Design the body of a small crawling robot that works in water or gastric juice; 200 are needed a year. Measured from the tail edge and the centreline, 336 iron-filled silicone legs root on its underside from 0.2 to 16.8 mm along and up to 3.3 mm to each side, about 0.6 mm apart, with roots up to 0.36 mm across. A capsule presses on its back with 39 mN, over a band from 3 to 6 mm. In each stroke a magnetic field acting on the legs holds the first 6.6 mm level and turns the rest up to 30 degrees on a 12 mm radius, and that bend may take no more than 1.5 µN·m. The body must return flat by itself, fit within 20 x 8 mm and weigh under 30 mg; the workshop's moulds fill no sheet under 0.5 mm.

Bending torque settles the thickness. I choose silicone with 1% iron by volume, at 2.1 MPa, because the silicone legs can cure to it. At 0.18 mm thick and 7 mm wide, the bend takes 2.05 x 7 x 0.18³/12 / 12.1 = 0.0006 N·mm, or 0.6 µN·m. At 0.5 mm, the least that a mould fills, it would take over 12.

So the sheet is a film, spin-coated on a flat plate, part-cured and cut out there. It weighs 17 x 7 x 0.18 x 1.10 = 24 mg. The 17 x 7 mm outline leaves 0.2 mm from the outermost leg axes to the edge, enough for the thickest root.

The thickness is constant, with no ribs or hinge grooves, so the bend spreads evenly. The legs stand close enough to carry the capsule without stiffening. I draw the sheet as the field holds it: level for 6.6 mm, one 30 degree arc, then straight. It is made flat, and its own spring takes it back there.

The model, in FreeCAD:

```python
"""Body sheet."""

import math

import FreeCAD as App
import Part
from FreeCAD import Vector

LENGTH = 17
WIDTH = 7
THICKNESS = 0.18
STANCE = 1.1  # of the belly above the floor
CURL_FROM = 6.6
CURL_RADIUS = 12  # of the back
CURL = 30
MID_RADIUS = CURL_RADIUS + THICKNESS / 2
CURL_TO = CURL_FROM + MID_RADIUS * math.radians(CURL)
FRONT_LANE = (CURL_FROM + CURL_TO) / 2


def sheet_point(along, y=0.0, depth=0.0):
    """The point at a depth under the back and a distance from the tail."""
    on_arc = min(max(along, CURL_FROM), CURL_TO)
    slope = math.degrees((on_arc - CURL_FROM) / MID_RADIUS)
    centre = Vector(CURL_FROM, y, STANCE + THICKNESS + CURL_RADIUS)
    turn = App.Rotation(Vector(0, 1, 0), -slope)
    return centre + turn.multVec(Vector(along - on_arc, 0, -CURL_RADIUS - depth))


def side_line(depth):
    """The edges that follow the back at a depth under it, along the sheet's side."""
    stations = (0, CURL_FROM, FRONT_LANE, CURL_TO, LENGTH)
    tail, *arc, nose = (sheet_point(along, -WIDTH / 2, depth) for along in stations)
    return [Part.makeLine(tail, arc[0]), Part.Arc(*arc).toShape(), Part.makeLine(arc[-1], nose)]


back, belly = side_line(0), side_line(THICKNESS)
tail_end, nose_end = (
    Part.makeLine(sheet_point(along, -WIDTH / 2), sheet_point(along, -WIDTH / 2, THICKNESS))
    for along in (0, LENGTH)
)
profile = Part.Wire([*back, nose_end, *reversed(belly), tail_end])
sheet = Part.Face(profile).extrude(Vector(0, WIDTH, 0))

result = sheet
Part.show(result)
```
